Thirty steel rollers, 3.5 mm thick and 26.8 mm long, circle a 60 mm shaft on a 63.54 mm pitch diameter, and this part must space them evenly, keep them parallel to the axis and stop them falling inward when the shaft is out. It turns at up to 1,900 rpm in oil at up to 110 °C that enters from outside at mid-width, inside a 35 mm wide ring with a 67.04 mm raceway between two ribs that are 27 mm apart, 4 mm wide and 64.4 mm in bore; it may run on the ribs but must not touch the shaft. The rollers can only be put in from the bore, after this part is in the ring, and the shaft's 1 mm chamfer must then lift them back into place; we need 50,000 a year.

At 30 pockets a cage, milling is slow, so I punch the windows in 16MnCr5 strip, roll it round, weld it at the rims and turn it true. Case hardening lets the bars spring back after a roller snaps in.

The outside is 64.2 mm, so the rims run in the ribs with 0.1 mm a side. The 60.8 mm bore stands 0.4 mm off the shaft when centred. The 32.2 mm width leaves a 2.6 mm rim beyond each end of the 27 mm windows.

Flat faces guide each roller where the window is 3.7 mm wide, near the pitch circle. In the middle, lips 3 mm long close to 3.30 mm at the bore and hold the 3.5 mm roller. A waist turned to 61.9 mm thins the bars there to 0.55 mm, which keeps the lips off a running roller, lets them spring and gives the oil a way round. The window ends are wider, to pass oil.

The part in CadQuery (millimetres):

```python
"""Cage. Axis along z, origin at mid-width, seam on +x."""

from math import pi, radians, tan
import cadquery as cq

SHAFT_D = 60
RADIAL_PLAY = 0.04  # middle of F6
ROLLERS = 30
ROLLER_D = 3.5
ROLLER_L = 26.8  # both ends ground
END_PLAY = 0.2  # between the ribs and in the windows
PITCH_D = SHAFT_D + RADIAL_PLAY + ROLLER_D
RIB_D = 64.4  # ground; the rims of the cage run in it
RACE_D = PITCH_D + ROLLER_D  # raceway
CAGE_BORE = 60.8
GUIDE_PLAY = 0.2  # on the diameter: the ribs centre the cage and keep it 0.3 off the shaft
CAGE_D = RIB_D - GUIDE_PLAY
CAGE_MEAN_D = (CAGE_BORE + CAGE_D) / 2
CAGE_W = 32.2
CAGE_CHAMFER = 0.3
WAIST_D = 61.9  # a groove round the outside sinks the lips well inside the pitch circle
WAIST_W = 11
WAIST_ANGLE = 30  # its flanks
LIP_W = 3.49  # 3.3 at the bore: the lips clear a running roller, and catch a loose one after 0.5 without wedging it
LIP_L = 3  # short, so that the whole bar springs as the roller snaps in
LIP_RAMP = 2
GUIDE_W = 3.6  # 3.7 at the pitch circle, where these flat faces guide the roller
GUIDE_L = 15
RELIEF_W = 3.9  # the wider ends pass oil and clear the roller's edges
RELIEF_RAMP = 1
WINDOW_L = ROLLER_L + END_PLAY
WINDOW_R = 0.6


def window_outline(wider=0):
    """Corners (across, along) of a window in the flat, each side moved out by wider."""
    quarter = [(LIP_W / 2, LIP_L / 2), (GUIDE_W / 2, LIP_L / 2 + LIP_RAMP), (GUIDE_W / 2, GUIDE_L / 2),
               (RELIEF_W / 2, GUIDE_L / 2 + RELIEF_RAMP), (RELIEF_W / 2, WINDOW_L / 2)]
    side = [(x, -y) for x, y in reversed(quarter)] + quarter
    return [(way * (x + wider), way * y) for way in (1, -1) for x, y in side]


# rolling bends only the rims: each bar keeps its parallel sides, so a window closes toward the bore by the pitch angle
outlines = []
for d in (SHAFT_D, RACE_D):
    corners = window_outline((d - CAGE_MEAN_D) / 2 * tan(pi / ROLLERS))
    outline = cq.Sketch().polygon(corners + corners[:1]).vertices("<Y or >Y").fillet(WINDOW_R)
    outlines.append(outline.moved(cq.Location((0, 0, d / 2))))
window = cq.Workplane("YZ").placeSketch(*outlines).loft(ruled=True)
windows = (
    cq.Workplane("XY")
    .polarArray(0, 0, 360, ROLLERS)
    .eachpoint(lambda loc: window.val().moved(loc))
)

waist_floor_w = WAIST_W - (CAGE_D - WAIST_D) / tan(radians(WAIST_ANGLE))
cage = (
    cq.Workplane("XZ")
    .polyline([
        (CAGE_BORE / 2, -CAGE_W / 2),
        (CAGE_D / 2 - CAGE_CHAMFER, -CAGE_W / 2),
        (CAGE_D / 2, -CAGE_W / 2 + CAGE_CHAMFER),
        (CAGE_D / 2, -WAIST_W / 2),
        (WAIST_D / 2, -waist_floor_w / 2),
        (WAIST_D / 2, waist_floor_w / 2),
        (CAGE_D / 2, WAIST_W / 2),
        (CAGE_D / 2, CAGE_W / 2 - CAGE_CHAMFER),
        (CAGE_D / 2 - CAGE_CHAMFER, CAGE_W / 2),
        (CAGE_BORE / 2, CAGE_W / 2),
    ])
    .close()
    .revolve(360, (0, 0, 0), (0, 1, 0))
    .cut(windows)
)

result = cage
```
